This piece closes the rear of a vacuum servo's housing, carries the rear bearing and holds the resolver. Datum: the housing's rear face, z to the rear; (x, y) from the shaft's axis.
- Housing: 60 square, 52 bore, M3 threads at (-26, 16), (16, 26), (26, -16), (-16, -26); a 2.5 dowel at (11, -27) runs on into the cap.
- Motor's mounting screws: four M5, heads 8.5 across, at (±24.75, ±24.75). They go in from the rear, past this piece, so housing, shield and cap are all relieved at the corners, from 20 outward in x and y.
- Bearing: 28 outside, from z = -3 to 5. It slides up to 0.2 as the housing warms. A wave spring, 23 to 27.5 across, loads it from behind and needs a gap of 1.
- Resolver stator: 37 outside, clamped length from z = 9 to 19. It is turned to set its angle, then held by a spring ring on four M2.5 on a 41.5 circle.
- Rear cap: bore 47, M3 screws at the mirror image in x of the housing's.
- The shaft behind the bearing is 11.
- Vacuum, up to 200 °C. 200 a year.

Bearing and resolver both need the shaft's axis, so one milled piece of 6061 seats them. Bearing seat and housing spigot are cut in one set-up, resolver seat and cap spigot in the second.

The plate is 7.5 thick. Toward the front a 3 mm spigot fits the housing's bore, with the bearing inside it; that saves length. The seat is 28.03, so the outer ring can slide. It ends at z = 6, 1 mm behind the bearing, where a shoulder 22 inside backs the spring.

Toward the rear a neck, 47 across, holds the resolver in a 37 bore and centres the cap. It stops at 18.85, so the stator stands 0.15 proud and the ring presses on it, not on the neck.

Heads of the housing screws are sunk 3.5 mm, because the cap sits over them. The cap's own threads run right through the plate.

The model, in FreeCAD:

```python
"""Rear shield."""

from math import cos, radians, sin

import FreeCAD as App
import Part
from FreeCAD import Vector

WIDTH = 60
HALF = WIDTH / 2
EDGE = 0.5  # chamfer on outer edges and lead-ins
BREAK = 0.3  # chamfer on small and turned pieces
FIT = 0.04  # a spigot is so much under its bore
FLOATS = 0.03
PITCH = {2.5: 0.45, 3: 0.5, 4: 0.7, 5: 0.8}  # ISO metric coarse
CLEAR = {2.5: 2.9, 3: 3.4, 4: 4.5, 5: 5.5}  # ISO 273 medium
RUN_OUT = 2  # pitches of drilled hole under a blind thread
PIN_FIT = 0.02  # a dowel's hole is reamed so much under to grip, or over to slide
REAR = (12, 17.1, 23, 28, 8)  # 6001
SINK_D = 6
MOTOR_FLANGE_T = 12
HOUSING_L = 80
SHIELD_T = 7.5
SHIELD_AT = MOTOR_FLANGE_T + HOUSING_L
FLAT = 18
RELIEF = 20
RELIEF_R = 4.75
TIE_OUT = 26
TIE_ASIDE = 16
TIE_SCREWS = [(-TIE_OUT, TIE_ASIDE), (TIE_ASIDE, TIE_OUT), (TIE_OUT, -TIE_ASIDE), (-TIE_ASIDE, -TIE_OUT)]
CAP_SCREWS = [(-x, y) for x, y in TIE_SCREWS]
SHIELD_SINK = 3.5
CASE_PIN = (11, -27)
CASE_PIN_D = 2.5
STATOR_D = 52
SPIGOT_L = 3
WAVE_GAP = 1
SHIELD_HOLE, NECK_D = 22, 47
RESOLVER_D = 37
RESOLVER_AT = 101
RESOLVER_RING = 10
RING_PCD = 41.5
RING_THREAD = 7.5
NIP = 0.15  # what a ring clamps stands so much proud of its seat, and springs it


def square_on_circle(pcd, start=45):
    """Four points on a pitch circle."""
    return [(pcd / 2 * cos(radians(start + 90 * i)), pcd / 2 * sin(radians(start + 90 * i))) for i in range(4)]


def mirrored(half):
    """A whole outline from its right half, which runs upward."""
    return [*half, *((-x, y) for x, y in reversed(half))]


def outline(points):
    """A face through points."""
    return Part.Face(Part.makePolygon([*points, points[0]]))


def holes(body, z, points, d, depth):
    """Holes from a face at that height into the piece."""
    return body.cut([Part.makeCylinder(d / 2, depth, Vector(x, y, z - depth)) for x, y in points])


def tap_drill(size):
    return round(size - PITCH[size], 2)


def drill_depth(size, thread):
    return thread + RUN_OUT * PITCH[size]


def tapped(body, z, points, size, thread):
    """Blind threads, with the drilled run-out under them."""
    body = holes(body, z, points, size, thread)
    return holes(body, z, points, tap_drill(size), drill_depth(size, thread))


def turned(profile):
    """A body of revolution about z, from points (diameter, z)."""
    face = outline([Vector(d / 2, 0, z) for d, z in profile])
    return face.revolve(Vector(0, 0, 0), Vector(0, 0, 1), 360)


def case_outline():
    """The motor's square section with a relief in each corner."""
    upper = [(HALF, FLAT), (HALF - RELIEF + FLAT, RELIEF), (RELIEF, RELIEF), (RELIEF, HALF - RELIEF + FLAT), (FLAT, HALF)]
    return mirrored([*((x, -y) for x, y in reversed(upper)), *upper])


CASE = case_outline()
RING_SCREWS = square_on_circle(RING_PCD)
REAR_SEAT = REAR[3] + FLOATS


def spigot(d, root, tip, fit=FIT):
    """Profile of a spigot from its root to its chamfered tip."""
    lead = EDGE if tip > root else -EDGE
    return [(0, root), (d - fit, root), (d - fit, tip - lead), (d - fit - 2 * EDGE, tip), (0, tip)]


NECK_END = RESOLVER_AT + RESOLVER_RING - NIP - SHIELD_AT
WAVE_SEAT = REAR[4] + WAVE_GAP - SPIGOT_L

seat, floor = REAR_SEAT, RESOLVER_AT - SHIELD_AT

shield = outline([Vector(x, y, 0) for x, y in CASE]).extrude(Vector(0, 0, SHIELD_T))
relief_edges = [e for e in shield.Edges
                if abs(abs(e.CenterOfMass.x) - RELIEF) < 1e-4 and abs(abs(e.CenterOfMass.y) - RELIEF) < 1e-4]
shield = shield.makeFillet(RELIEF_R, relief_edges)

shield = shield.multiFuse([
    turned(spigot(STATOR_D, 0, -SPIGOT_L)),
    turned(spigot(NECK_D, SHIELD_T, NECK_END)),
]).removeSplitter()
shield = shield.cut(turned([
    (0, -SPIGOT_L), (seat + 2 * EDGE, -SPIGOT_L), (seat, EDGE - SPIGOT_L), (seat, WAVE_SEAT), (SHIELD_HOLE, WAVE_SEAT), (SHIELD_HOLE, floor),
    (RESOLVER_D, floor), (RESOLVER_D, NECK_END - BREAK), (RESOLVER_D + 2 * BREAK, NECK_END), (0, NECK_END)]))

shield = holes(shield, SHIELD_T, TIE_SCREWS, CLEAR[3], SHIELD_T)
shield = holes(shield, SHIELD_T, TIE_SCREWS, SINK_D, SHIELD_SINK)
shield = holes(shield, SHIELD_T, CAP_SCREWS, 3, SHIELD_T)
shield = holes(shield, SHIELD_T, [CASE_PIN], CASE_PIN_D + PIN_FIT, SHIELD_T)
shield = tapped(shield, NECK_END, RING_SCREWS, 2.5, RING_THREAD)

result = shield.removeSplitter()
Part.show(result)
```
